This is the floor on which an action camera rides in a drone's gimbal. It is held at one end only. Distances run inboard from the line of its two fixing screws; the centreline lies midway between them.

- Fixing: two M2.5 threads in the edge of a 4.76 mm plate above, 6 mm ahead of and behind the centreline. The shelf must adjust 1.5 mm each way, fore and aft.
- Camera on top: 21 mm deep, from 4.6 to 63.6 mm. A 16 mm strap, centred at 20 mm, wraps camera and shelf together.
- Below: a motion sensor on M2 screws at 34.6 mm, 7.5 mm each side of the centreline; and a small camera's bracket on M2 screws at 45.6 and 54.6 mm, 2 mm ahead of it. These screws reach 2 mm into the shelf and must not touch the camera.
- Load: 0.1 kg, centred at 34 mm; 5.3 N in a hard landing.
- Ten a year.

The shelf needs threads but has no room for nuts, since the camera lies flat on it. In 2.28 mm aluminium an M2 thread has over five turns, and screws that enter 2 mm stay below the surface. That settles both 6061-T6 and the thickness.

It is 21 mm wide, the same as the camera's depth, so the strap pulls on both without a step. It is 66.5 mm long, to support the whole case. The fixing holes are slots, 2.7 mm wide with 3 mm between end centres, which give the fore-and-aft trim.

A 20 x 11 mm slot lies under the strap. Beside it 10 mm of width remains, and there the landing load makes about 13 MPa. Across the two fixing slots it makes about 22 MPa, so a plain flat plate is enough. It is milled from plate, tapped in a jig, tumbled to spare the strap, and anodised.

The model, in OpenSCAD:

```openscad
// Camera shelf. The line of the fixing screws is at x = 16.12, and inboard is -x; ahead is -y, and z = 0 is the underside.

$fn = 96;
eps = 0.01;

M2 = 2;
M25_CLEAR = 2.7;
THICK = 4.76;  // aluminium in 3/16 and 0.090 inch stock
THIN = 2.28;
GIMBAL_MOTOR_H = 21;
PITCH_TRIM = 1.5;
GUARD_X = 39.5;
BRACKET_X = GUARD_X - GIMBAL_MOTOR_H - THICK;
CAMERA = [59, 21, 41];
CAMERA_X = -18;
LENS_AT = [CAMERA_X + 14, 9];
SHELF_END = CAMERA_X - 30;
SHELF_W = CAMERA[1];
SHELF_SCREWS = 12;
SHELF_SLOT = [20, 11];
SENSOR_X = CAMERA_X - 0.5;
SENSOR_SCREWS = 15;
PILOT_X = CAMERA_X - 16;
PILOT_SCREWS = 9;
BRACKET_HOLES = [for (s = [1, -1]) [BRACKET_X + THICK / 2, s * SHELF_SCREWS / 2]];
SENSOR_HOLES = [for (s = [1, -1]) [SENSOR_X, s * SENSOR_SCREWS / 2]];
PILOT_HOLES = [for (s = [1, -1]) [PILOT_X + s * PILOT_SCREWS / 2, -2]];

end = BRACKET_X + THICK;

module rounded_rectangle(size, r) {
    offset(r = r)
        offset(delta = -r)
            square(size, center = true);
}

module slot(separation, width) {
    hull()
        for (s = [1, -1])
            translate([s * separation / 2, 0])
                circle(d = width);
}

module shelf() {
    linear_extrude(height = THIN)
        difference() {
            translate([(SHELF_END + end) / 2, 0])
                rounded_rectangle([end - SHELF_END, SHELF_W], 1.5);
            for (p = BRACKET_HOLES)
                translate(p)
                    rotate(90)
                        slot(2 * PITCH_TRIM, M25_CLEAR);
            for (p = concat(SENSOR_HOLES, PILOT_HOLES))
                translate(p)
                    circle(d = M2);
            translate([LENS_AT[0] + 2, 0])
                slot(SHELF_SLOT[0] - SHELF_SLOT[1], SHELF_SLOT[1]);
        }
}

shelf();
```
